A lift chain turns over a sheave at the top of a mast stage. Design the fixed pin that carries the sheave.

Measure from the outer face of the first support.

- First support: 0 to 38.1 mm. Second support: 109.1 to 121.8 mm. Both are bored 35 mm in line.
- Chain sheave: centred at 92.1 mm, on a composite bush of 35 mm bore, 30 mm long. It carries 21.4 kN, both runs of the chain together.
- A light hose sheave turns between 39 and 75 mm.
- Beyond the second support, a mast rail crosses the pin's line at 201.6 mm.
- The pin must not turn or creep out. It goes in from the first support's side and must come out again in a workshop.
- At most 10 mm may stand out at either end.
- Indoor use; two per truck, 240 a year.

With the supports taken at their middles, the span is 96.4 mm and the chain pulls 23.4 mm from the second one. The moment is 21,400 × 73 × 23.4 / 96.4 = 0.38 kN m, which gives 90 MPa in a 35 mm pin. The bush sees 21,400 / (35 × 30) = 20 MPa. I turn it from 42CrMo4. Zinc plating is too soft to run in the bush: it would rub off and wear the lining early. So the pin is hard-chromed and ground to Ra 0.4 and to the diameters below; its groove and the thread in its head are kept free of chrome.

The shank is 34.94 mm, so it slides through both bores and the sheaves. Only the first 13 mm under the head are 35.04 mm. That land is driven into the first support and keeps the pin from turning. It grips hard: even with a threaded hole inside it, 0.04 mm of interference presses with about 86 MPa, so at a friction of 0.12 it takes 0.12 × 86 × π × 35 × 13 = 15 kN to shift. The mast rail leaves only 74 mm beyond the pin's far end, too little to swing a hammer, and a plain head would give no hold. So the head has an M12 thread in its middle, 25 mm deep, for a screw puller. An M12 screw of grade 8.8 has a proof load of 49 kN, three times what the land needs.

A head of 43 mm diameter, 5 mm thick, stops it on one side. On the other, a groove of 33 mm diameter starts 0.2 mm beyond the second support and takes a standard circlip. The pin ends 5.8 mm outside that support, with a 1 mm chamfer to find the bores.

The model, in build123d:

```python
"""Sheave pin."""

import math
from functools import cache
from build123d import *

T12 = 12.7
T38 = 38.1
CROWN_T = T38
CROWN_Y = 978
SHEAVE_W = 32
SHEAVE_PIN = 35
HOSE_SHEAVE_W = 36
HOSE_SHEAVE_Y = CROWN_Y + CROWN_T + 1
CHAIN_Y = HOSE_SHEAVE_Y + HOSE_SHEAVE_W + 1 + SHEAVE_W / 2
SHEAVE_LUG_Y = CHAIN_Y + SHEAVE_W / 2 + 1
MAIN_PIN_GRIP = SHEAVE_LUG_Y + T12 - CROWN_Y


def outline(plane, points):
    """A closed outline through (u, v), or (u, v, r) where the corner is rounded."""
    spots, turns = [Vector(p[:2]) for p in points], []
    for k, (point, spot) in enumerate(zip(points, spots)):
        back, forth = (spots[k - 1] - spot).normalized(), (spots[(k + 1) % len(spots)] - spot).normalized()
        radius, half = point[2] if len(point) > 2 else 0, math.radians(back.get_angle(forth)) / 2
        reach = radius / math.tan(half)
        turns.append((spot + back * reach, spot + (back + forth).normalized() * (radius / math.sin(half) - radius), spot + forth * reach) if radius else (spot,))
    with BuildSketch(plane) as sketch:
        with BuildLine():
            for before, turn in zip(turns[-1:] + turns, turns):
                if (turn[0] - before[-1]).length > 1e-6:
                    Line(before[-1], turn[0])
                if len(turn) == 3:
                    ThreePointArc(*turn)
        make_face()
    return sketch.sketch


def section(points):
    """The half section (r, z) of a turned part."""
    return outline(Plane.XZ, points)


def grooved(radius, z, groove, width):
    """A circlip groove to DIN 471, from z upward."""
    return [(radius, z), (groove / 2, z), (groove / 2, z + width), (radius, z + width)]


def pin_section(hole, play, head, grip, groove, width, stock=0):
    """A pin that is driven home: the land under its head is tight in the first lug. Stock would be added for grinding; here it is 0, and the sizes are the finished ones."""
    r, tight, end = (hole - play) / 2 + stock, hole / 2 + 0.02 + stock, grip + 0.2 + width + 4
    return [(0, -5), (head / 2 - 0.5, -5), (head / 2, -4.5), (head / 2, 0), (tight, 0), (tight, 13), (r, 14), *grooved(r, grip + 0.2, groove, width),
            (r, end - 1 - stock), (r - 1 - stock, end), (0, end)]


@cache
def make_sheave_pin():  # hard-chromed and ground, but for its groove and its thread
    with BuildPart() as pin:
        revolve(section(pin_section(SHEAVE_PIN, 0.06, 43, MAIN_PIN_GRIP, 33, 1.6)))
        # M12 for a puller, 25 deep and drawn at its major diameter, with its core hole beyond
        revolve(section([(0, -6), (6, -6), (6, 20), (5.1, 20), (5.1, 29), (0, 32)]), mode=Mode.SUBTRACT)
    return pin.part


result = make_sheave_pin()
```
